- Passes 1.9 A from a feed wire to the foot of a 12 V bulb, through a sliding insulator.
- Datum: the insulator's front face. Its hole is 3.1 mm wide and 4 mm long, and ends on a hub 5.8 mm across.
- Bulb: the solder foot, about 5 mm across, presses 1 mm ahead of the datum with 12 N. It turns by 30° against the part at each bulb change.
- Wire: 0.75 mm² stranded copper, up to 2 mm over its insulation, arriving from the rear. It flexes a little as the insulator slides.
- An earthed spring, 6.9 mm inside, surrounds the hub. Keep at least 1 mm away.
- Warm; some damp.
- The part must not loosen in the insulator.
- 100,000 a year.

One rivet can be contact, fastener and wire terminal. I cold-head it from C260 brass, which is ductile enough to be spread, and tin it for soldering and against corrosion.

The head is 5 mm across and 1 mm high, with its front edge rounded 0.7 mm so that the turning bulb foot slides over it. The 3 mm shank fills the insulator's 4 mm length, and its hollow rear end is rolled over to 4.2 mm on the hub. That locks the part and leaves 1.35 mm to the spring.

The hollow has two steps. The front one, 1.4 mm wide and 2.5 mm deep, takes the bare strands and the solder. The rear one, 2.1 mm wide, takes the insulation, so the wire doesn't flex right where the solder has stiffened it. Around it the shank's wall is 0.45 mm, thin enough to roll over.

The model, in FreeCAD:

```python
"""Centre contact."""

import FreeCAD as App
import Part
from FreeCAD import Vector

CONTACT_D, CONTACT_H, CONTACT_ROUND = 5, 1, 0.7
SHANK_D, TAIL_D, TAIL_H = 3, 4.2, 0.5
CORE_HOLE, CORE_L, INSULATION_HOLE = 1.4, 2.5, 2.1  # the contact takes the wire's core, and behind it the insulation
DISC_T = 1.5
HUB_H = 2.5
GRIP = DISC_T + HUB_H

contact = Part.makeCylinder(CONTACT_D / 2, CONTACT_H, Vector(0, 0, -CONTACT_H))
bottom_edges = [e for e in contact.Edges if e.BoundBox.ZMax < -CONTACT_H / 2]
contact = contact.makeFillet(CONTACT_ROUND, bottom_edges)

shank = Part.makeCylinder(SHANK_D / 2, GRIP)
tail = Part.makeCylinder(TAIL_D / 2, TAIL_H, Vector(0, 0, GRIP))  # the tail, rolled over the disc
contact = contact.multiFuse([shank, tail])

# the feed wire is soldered in here
core = Part.makeCylinder(CORE_HOLE / 2, CORE_L)
insulation = Part.makeCylinder(INSULATION_HOLE / 2, GRIP + TAIL_H - CORE_L, Vector(0, 0, CORE_L))
contact = contact.cut(core.fuse(insulation))

result = contact
Part.show(result)
```
